A spray arm rides up and down an upright at each rear corner of an orchard sprayer. Design the upright. Heights are from the top of its socket.

- The socket is a square steel tube, 41 mm inside, 330 mm deep and open below. Two M8 bolts enter through its rear wall at −55 and −215 mm.
- A size 15 linear rail, 1,160 mm long, goes on the inboard face from +225 mm, with M4 screws and a stop at each end.
- A toothed rack, 1,150 mm long, goes on the rear face from +245 mm, with M4 screws.
- A cable anchor goes on the outboard face at +625 mm.
- Rack and rail must be adjustable in height when fitted.
- The top must take a 100 N push in any direction.
- Headroom ends at +1,950 mm.
- Chemicals and rain. Twenty a year.

Three faces carry parts that must be shifted in height, with close to twenty fixings. Slotted aluminium profile takes them all on sliding nuts, without a drilled hole. A steel tube would need each one drilled and tapped, and would fix the heights.

I use 40 × 40 mm profile with 8 mm slots, which drops into the 41 mm socket. Aluminium stands up to rain, and the profile only has to be sawn. Copper sprays pit it when it is bare, so it must be bought anodised, and rinsed with water after spraying.

A 100 N push at the top makes 170 N m at the socket's mouth. The section's modulus is about 4,400 mm³ square on and 3,300 across the corners, so the stress is 51 MPa at most. The top moves about 26 mm and springs back.

The length is 2,090 mm: 1,695 above the socket's top, 330 inside it and 65 below. The part above the rail's upper stop, 285 mm, carries nothing.

The part in CadQuery (millimetres):

```python
"""The upright, along z. Its lower end lies on z = 0, and the top of its socket at z = 395.

MAST_LOW and MAST_TOP are the heights of its ends over the ground.
"""

import cadquery as cq

MAST = 40
MAST_LOW = 310
MAST_TOP = 2400
SLOT, SLOT_LIP, SLOT_DEEP, SLOT_W = 8, 4.5, 12.2, 16
MAST_CORE_D, MAST_CORNER_R, MAST_CELL = 6.8, 4, (13.75, 9)


def make_mast():
    length = MAST_TOP - MAST_LOW
    face, mouth, wide = MAST / 2, SLOT / 2 + 0.05, SLOT_W / 2
    half = [(mouth, face + 1), (mouth, face - SLOT_LIP), (wide, face - SLOT_LIP), (wide, face - SLOT_DEEP + 3.5), (wide - 3.5, face - SLOT_DEEP)]
    slot = cq.Workplane("XY").polyline([(-x, y) for x, y in half] + half[::-1]).close().extrude(length)
    cells = (
        cq.Workplane("XY")
        .rarray(2 * MAST_CELL[0], 2 * MAST_CELL[0], 2, 2)
        .rect(MAST_CELL[1], MAST_CELL[1])
        .extrude(length)
        .edges("|Z")
        .fillet(2.25)
    )
    mast = (
        cq.Workplane("XY")
        .box(MAST, MAST, length, centered=(True, True, False))
        .edges("|Z")
        .fillet(MAST_CORNER_R)
        .faces(">Z")
        .workplane()
        .hole(MAST_CORE_D)
        .cut(cells)
    )
    for angle in (0, 90, 180, 270):
        mast = mast.cut(slot.rotate((0, 0, 0), (0, 0, 1), angle))
    return mast


result = make_mast()
```
